- A liquid manifold has a 4 mm channel drilled right through it. This part closes one end, and two are used in each machine.
- It must come out by hand, without tools, so the channel can be cleaned, and go back many times.
- Datum: the manifold's flat end face, on the channel's axis. The face extends at least 4.9 mm from the axis in every direction.
- At one end a 5 mm inlet enters the channel, centred 7 mm in, and must stay open.
- Pressure: 1.5 bar in use, 4.4 bar if the pump stalls against a blockage.
- Wetted by water, buffers, detergent and 70% ethanol; no glue or grease.
- 15 to 40 °C. 800 a year.

A plain rubber stopper seals and holds by its own squeeze, so nothing else is needed in the liquid. EPDM stands water, detergent and ethanol. The plug is pressed in a small mould, parted under its head.

The stem is 4.5 mm across in a 4 mm channel, a squeeze of 0.5 / 4.5 = 11%. At stall the liquid pushes with 0.44 N/mm² x 12.6 mm² = 5.5 N. Pulling the plug should take an estimated 15 to 35 N, still to be tested, so it stays in but yields to a hand.

The stem is 5 mm long when free. Rubber keeps its volume, so in the channel the 4 mm at full width grow to 4 x (4.5 / 4)² = 5.1 mm, and the whole stem to about 6.1 mm. The stem then covers about 1.6 mm of the inlet's 5 mm width and leaves 3.4 mm open. Its last millimetre tapers to 3.3 mm so that it starts easily.

A 5.4 mm neck stops against the end face and holds the 8 mm head 1.2 mm away from it. That gap takes a fingernail; with the head flat on the face there would be nothing to pull on.

CAD program (FreeCAD, mm):

```python
"""End plug."""

import FreeCAD as App
import Part
from FreeCAD import Vector

PLUG_D, PLUG_NECK = 4.5, 1.2  # squeezed 11% in the channel; a fingernail goes under the head


def turned(*points):
    """A round body from its (radius, z) outline."""
    outline = [Vector(r, 0, z) for r, z in points]
    face = Part.Face(Part.makePolygon(outline + outline[:1]))
    return face.revolve(Vector(0, 0, 0), Vector(0, 0, 1), 360)


grip, top = PLUG_D / 2, PLUG_NECK + 1.6

result = turned((0, -5), (grip - 0.6, -5), (grip, -4), (grip, 0), (2.7, 0), (2.7, PLUG_NECK), (4, PLUG_NECK), (4, top - 0.3), (3.7, top), (0, top))
Part.show(result)
```
